The light-coloured monitor column of a hospital cart gets a dark trim panel on its front, between the boot at its foot and the monitor. The column's face is 80 mm wide, of which the middle 64 mm are flat. Measured up from the boot's top edge, the monitor's lower edge hangs in front from 113 mm, and a cable grommet begins at 158 mm; the panel carries no load, is wiped with disinfectant, and 60 are wanted a year.

Nothing loads this panel, so it only has to lie flat, wipe clean and take paint. A 2 mm ABS sheet does that. Cut on a CNC router, it needs no tool of its own, and it is painted dark before it is glued on. A laser would melt the edge, and ABS gives off hydrogen cyanide when it burns.

It is 60 mm wide, which leaves 2 mm of flat face on each side, clear of the column's rounded corners. It starts 0.6 mm above the boot and is 149 mm high. Its top edge therefore ends behind the monitor, out of sight, and about 8 mm below the grommet.

The two lower corners, which people see, have a 16 mm radius. The upper two stay square because the monitor hides them. There are no holes: glue over the whole back leaves no screw heads to clean round.

The part in build123d (millimetres):

```python
"""Column insert. It lies on its glued back, z = 0; y is the height above the floor.
The boot's top edge is at y = 950.4, and BOOT_TOP is the panel's lower edge, 0.6 above it."""

from build123d import *

PITCH = {3: 0.5, 4: 0.7, 5: 0.8, 6: 1, 8: 1.25, 10: 1.5, 12: 1.75}
BOOT_TOP = 951
INSERT = (60, 2, 1100, 16)
DOWN, UP = (Align.CENTER, Align.CENTER, Align.MAX), (Align.CENTER, Align.CENTER, Align.MIN)
CUT = Mode.SUBTRACT


def drill(*patterns):
    for h in patterns:
        with Locations(*h.places):
            Cylinder(h.d / 2, h.thread or h.depth, align=DOWN, mode=CUT)
            if h.depth > h.thread > 0:
                Cylinder((h.d - PITCH[h.d]) / 2, h.depth, align=DOWN, mode=CUT)
            if h.sink:
                with Locations((0, 0, (h.d - h.sink) / 2)):
                    Cone(h.d / 2, h.sink / 2 + 0.2, (h.sink - h.d) / 2 + 0.2, align=UP, mode=CUT)


def outline(points, plane=Plane.XY):
    """A closed outline through (u, v) or (u, v, corner radius)."""
    with BuildSketch() as sketch:
        area = sum(a[0] * b[1] - b[0] * a[1] for a, b in zip(points, [*points[1:], points[0]]))
        Polygon(*[p[:2] for p in (points if area > 0 else points[::-1])], align=None)
        for u, v, radius in (p for p in points if len(p) == 3 and p[2] > 0):
            fillet(sketch.vertices().sort_by_distance((u, v, 0))[0], radius)
    return plane * sketch.sketch


def make_plate(shape, thickness, *patterns):
    with BuildPart() as plate:
        extrude(shape, thickness)
        drill(*patterns)
    return plate.part


def insert_outline(grown=0):
    w, _, top, r = INSERT
    return outline([(-w / 2 - grown, BOOT_TOP - grown, r + grown), (w / 2 + grown, BOOT_TOP - grown, r + grown), (w / 2 + grown, top), (-w / 2 - grown, top)])


result = make_plate(insert_outline(), INSERT[1])
```
